A servo motor's shaft ends in a step, then 2.3 mm at 1.2 mm diameter with a flat 0.45 mm from the axis. On it goes the pinion that drives a 48-tooth wheel of module 0.3, tip 14.67 mm, whose axis is 8.4 mm away and whose teeth lie 1.0 to 1.8 mm beyond the step. The pinion turns at 25,000 rpm unloaded, gives 24 mN·m at stall, and must pass endwise through a 4 mm bore when the motor is fitted, meeting the wheel's teeth from the side. It runs in grease, and 30,000 are needed each year.

Eight teeth fill the 8.4 mm centre distance. So few would be undercut without about 0.53 module of shift. I give them 0.55, which matches the wheel's reduced tip. The tips are turned down by 0.18 module to keep a land on them, and at 3.22 mm they pass the 4 mm bore with 0.39 mm a side.

The shift also brings the roots out to 1.98 mm. That leaves 0.38 mm of steel round the shaft, enough for a tooth force of 24 mN·m / 1.2 mm = 20 N but too thin for a safe press fit. So the bore is broached to the flatted shape with 0.02 mm of play and bonded; the flat carries the torque.

It is turned from 16MnCr5 bar, hobbed, case-hardened and tumbled. It fills the shaft's whole 2.3 mm, for the longest bond. The tips are bevelled by 0.2 mm at the leading end, so they slide into mesh.

CAD program (CadQuery, mm):

```python
"""Motor pinion."""

import math
import cadquery as cq


class Gear:
    """Involute spur teeth, 20 degrees. The first tooth is centred on +X."""

    def __init__(
        self,
        module,
        teeth,
        shift,
        topping=0.0,  # modules turned off the tips, to leave them a land
        backlash=0.02,  # taken off each tooth's thickness
    ):
        self.module = module
        self.teeth = teeth
        self.shift = shift
        self.topping = topping
        self.backlash = backlash

    @property
    def pitch_d(self):
        return self.module * self.teeth

    @property
    def tip_d(self):
        return self.module * (self.teeth + 2 + 2 * self.shift - 2 * self.topping)

    @property
    def root_d(self):
        return self.module * (self.teeth - 2.5 + 2 * self.shift)


FIRST_SHIFT = 0.55
TOPPING = 0.06
MOTOR_PINION = Gear(0.3, 8, FIRST_SHIFT, 3 * TOPPING)
TOOTH_LEAD = 0.2  # on the end that slides into mesh
MOTOR_PINION_L, BOND_PLAY = 2.3, 0.02  # keyed by the flat of the motor's shaft, and bonded
MOTOR_TIP_D, MOTOR_FLAT = 1.2, 0.45  # the shaft's end, and its flat from the axis


def tooth_section(gear, z=0.0, tip_d=None):
    """The section of a gear with rounded roots; tip_d crops the teeth."""
    angle, step = math.radians(20), 2 * math.pi / gear.teeth
    thickness = gear.module * (math.pi / 2 + 2 * gear.shift * math.tan(angle)) - gear.backlash
    base_r, tip_r, root_r = gear.pitch_d / 2 * math.cos(angle), (tip_d or gear.tip_d) / 2, gear.root_d / 2
    start_r = max(base_r, root_r + 0.2 * gear.module)
    radii = [start_r + (tip_r - start_r) * (k / 4) ** 1.5 for k in range(5)]

    def half_width(r):
        roll = math.acos(min(base_r / r, 1))
        return thickness / gear.pitch_d + math.tan(angle) - angle - math.tan(roll) + roll

    def polar(r, a):
        return (r * math.cos(a), r * math.sin(a))

    outline = cq.Workplane("XY", origin=(0, 0, z)).moveTo(*polar(start_r, -half_width(start_r)))
    for middle in (k * step for k in range(gear.teeth)):
        rising = [polar(r, middle - half_width(r)) for r in radii]
        falling = [polar(r, middle + half_width(r)) for r in reversed(radii)]
        outline = (
            outline.spline(rising[1:], includeCurrent=True)
            .threePointArc(polar(tip_r, middle), falling[0])
            .spline(falling[1:], includeCurrent=True)
            .threePointArc(polar(root_r, middle + step / 2), polar(start_r, middle + step - half_width(start_r)))
        )
    return outline.close()


def flatted_section(play=0.0):
    """Section of the motor shaft's end."""
    r, flat = (MOTOR_TIP_D + play) / 2, MOTOR_FLAT + play / 2
    y = math.sqrt(r**2 - flat**2)
    return cq.Workplane("XY").moveTo(flat, y).threePointArc((-r, 0), (flat, -y)).close()


def led_in_teeth(pinion, start, end, lead=TOOTH_LEAD):
    """Teeth from start to end, their tips bevelled at the end."""
    r = pinion.tip_d / 2
    bevel = (
        cq.Workplane("XZ")
        .polyline([(r - lead, end), (r + lead, end - 2 * lead), (r + lead, end)])
        .close()
        .revolve(360, (0, 0, 0), (0, 1, 0))
    )
    return tooth_section(pinion, start).extrude(end - start).cut(bevel)


pinion = led_in_teeth(MOTOR_PINION, 0, MOTOR_PINION_L).cut(
    flatted_section(BOND_PLAY).extrude(MOTOR_PINION_L)
)

result = pinion
```
